- Needed: 200 a year, for the far end of a ground rail that carries a moving target. It closes the rail, stands on the feet and takes the end loads.
- Datum: ground, middle of the rail, inner face.
- Welded to the inner face: a channel 280 wide from z 50 to 130; two guide angles at x ±52 to ±82, z 89 to 119; a buffer seat 80 × 56 at x 0, z 184; cover tabs at x ±94, z 235, and 135 mm toward the rear at z 112 and 189.
- The cover is 280 wide, with its top at z 240.
- A chain's M8 tension screw passes at x 0, z 76 and pulls up to 720 N.
- A handle takes two M6 screws at x ±60, z 186.
- Two feet, 50 high, meet it at x ±153, 78 mm outward. M10 anchor bolts cross them 36 mm outward, at z 25.
- A runaway carriage hits the buffer with about 2.2 kN. Rain and mud.

Feet, buffer and chain all load this plate, so it is 4 mm S235, laser cut, with a flange bent outward on each side. At 306 mm wide it stands 13 mm proud of the channel on both sides, which leaves room for the weld. At 252 mm high it covers the end of the cover.

The flanges are 78 mm deep at the ground, where the feet are welded on, and taper to 42 mm at the top. They stiffen the plate over its full height against the buffer, which strikes above the channel's weld. Whether 2.2 kN leaves a permanent bend is to be tested.

Holes of 11 mm through both flanges line up with the feet for the anchor bolts. A 9 mm hole passes the tension screw, and two of 6.6 mm take the handle. The outer corners are rounded by 14 mm at the top and 40 mm at the knee, since people carry the rail here. It is powder coated once welded.

The part in FreeCAD (millimetres):

```python
"""Idler end plate."""

import FreeCAD as App
import Part
from FreeCAD import Vector

THIN = 2
THICK = 4
CLEAR = {3: 3.4, 4: 4.5, 5: 5.5, 6: 6.6, 8: 9, 10: 11}  # ISO 273, medium
CHANNEL_Z = 50
FLOOR_Z = CHANNEL_Z + THIN
END_W, END_H = 306, 252
FLANGE_TOP, FLANGE_FOOT, FLANGE_KNEE = 42, 78, 90
FOOT_H = 50
PEG_D, PEG_Y = 11, -36  # in line through foot and flange, for M10
HANDLE_Z = 186
HANDLE_CENTRES = 120
JACK_H = 24


def fillet_at(shape, radius, *middles):
    """Fillet the edges that have their middles at these points."""
    edges = [e for e in shape.Edges if any(e.CenterOfMass.distanceToPoint(m) < 0.01 for m in middles)]
    return shape.makeFillet(radius, edges)


hole_d = CLEAR[8]
hole_at = (0, FLOOR_Z + JACK_H)

half = END_W / 2

# side outline of the flanges, across the full width
corners = [(0, 0), (0, END_H), (-FLANGE_TOP, END_H), (-FLANGE_FOOT, FLANGE_KNEE), (-FLANGE_FOOT, 0)]
outline = Part.makePolygon([Vector(-half, y, z) for y, z in corners + corners[:1]])
plate = Part.Face(outline).extrude(Vector(END_W, 0, 0))
plate = fillet_at(plate, 2 * THICK, Vector(-half, 0, END_H / 2), Vector(half, 0, END_H / 2))
plate = fillet_at(plate, 14, Vector(0, -FLANGE_TOP, END_H))
plate = fillet_at(plate, 40, Vector(0, -FLANGE_FOOT, FLANGE_KNEE))

# space between the flanges, with the inside radius of the bends
inner = half - THICK
space = Part.makeBox(2 * inner, FLANGE_FOOT, END_H, Vector(-inner, -FLANGE_FOOT - THICK, 0))
space = fillet_at(space, THICK, Vector(-inner, -THICK, END_H / 2), Vector(inner, -THICK, END_H / 2))
plate = plate.cut(space)

holes = [Part.makeCylinder(PEG_D / 2, END_W, Vector(-half, PEG_Y, FOOT_H / 2), Vector(1, 0, 0))]
for side in (-1, 1):
    holes.append(Part.makeCylinder(CLEAR[6] / 2, THICK, Vector(side * HANDLE_CENTRES / 2, 0, HANDLE_Z), Vector(0, -1, 0)))
holes.append(Part.makeCylinder(hole_d / 2, THICK, Vector(hole_at[0], 0, hole_at[1]), Vector(0, -1, 0)))

result = plate.cut(holes).removeSplitter()
Part.show(result)
```
